This cover smooths the air over the feather roots on the left outer wing of a tunnel aircraft, and rides on the bone that carries them. Take the wrist axis at the bone's middle plane as datum, with x outward and y forward: the bone's flat top is 5 mm up and reaches back to y = -7.5, a servo hump 6 mm up ends at x = 24 between y = 3 and 8 and slants back to (9, -3), a pushrod lug stands at (1.7, -6.8), and the feathers' pins lie at y = -5 from x = 6.5 to 42.5. A finger pivots at (51, 1.5) and swings 38° aft with its own cover, whose top is 3.2 mm up; suction at 10 m/s is about 0.2 N over the area, and two covers are needed a year.

The cover must add almost no weight to a moving wing and hold only 0.2 N of suction. Card 0.2 mm thick would weigh only about 0.5 g, but it is too limp. Behind the bone the cover overhangs by about 46 mm at mid-width, and 0.00006 N/mm² of suction on such card, with a modulus of 3000 N/mm², would lift its free edge by about 17 mm. The card is therefore 0.6 mm thick: the lift falls to about 0.6 mm, for 1 g more. A laser cuts the outline, and the slight bend is rolled over a form.

- The front part lies flat on the bone's top, where it is glued. It reaches over the finger pivot to about x = 54. The pivot's pin ends flush with the bone's top and turns with the finger, so the glue must stay 4 mm away from its axis.
- Its edge steps round the servo hump with about 1.5 mm to spare, and starts outboard of the pushrod's lug.
- The rear runs back to about y = -60 and covers the quills' roots.
- From y = -14 the card falls by 1.5°, through a bend of 200 mm radius. That brings the rear edge about 1.2 mm closer to the feathers, yet it stays above the finger's cover as that swings beneath.

The glued card hides the finger's pivot pin, so it must be peeled off before that joint is taken apart.

The part in CadQuery (millimetres):

```python
"""Hand cover L, from the brief's datum but with y aft: the right cover is drawn with y forward, then mirrored."""

import math

import cadquery as cq

PAPER = 0.6  # stiff enough for the free rear edge
HAND_T = 10
HAND_COVER_PLAN = [(6, -4.5), (10, -4.5), (25.5, 2), (25.5, 8.3), (43, 7.5), (54, 4), (56, -46, 4), (35, -51, 60), (-4, -61, 3), (0, -14), (6, -10)]
HAND_COVER_R = 200
HAND_COVER_FALL = math.radians(1.5)


def outline(corners):
    """A sketch through corners (u, v) or (u, v, radius)."""
    points = [c[:2] for c in corners]
    sketch = cq.Sketch().polygon(points + points[:1])
    for u, v, *radius in corners:
        if radius:
            sketch = sketch.reset().vertices(cq.selectors.NearestToPointSelector((u, v, 0))).fillet(radius[0])
    return sketch.reset()


def round_folds(inset):
    """The stock below the two flats and the rounded fold between them."""
    r = HAND_COVER_R - inset + 0.002
    y = -14 + HAND_COVER_R * math.tan(HAND_COVER_FALL / 2)
    z = HAND_T / 2 + PAPER - HAND_COVER_R
    edge = math.acos((HAND_COVER_R - inset) / r)  # where the arc meets the flats
    front, middle, rear = [
        (y - r * math.sin(a), z + r * math.cos(a))
        for a in (edge, HAND_COVER_FALL / 2, HAND_COVER_FALL - edge)
    ]
    return (
        cq.Workplane("YZ", origin=(-10, 0, 0))
        .moveTo(20, -2)
        .lineTo(20, front[1])
        .lineTo(*front)
        .threePointArc(middle, rear)
        .lineTo(-70, rear[1] - (rear[0] + 70) * math.tan(HAND_COVER_FALL))
        .lineTo(-70, -2)
        .close()
        .extrude(80)
    )


def make_hand_cover_r():
    plan = cq.Workplane("XY").placeSketch(outline(HAND_COVER_PLAN)).extrude(10)
    return round_folds(0).cut(round_folds(PAPER)).intersect(plan)


result = make_hand_cover_r().mirror("XZ")
```
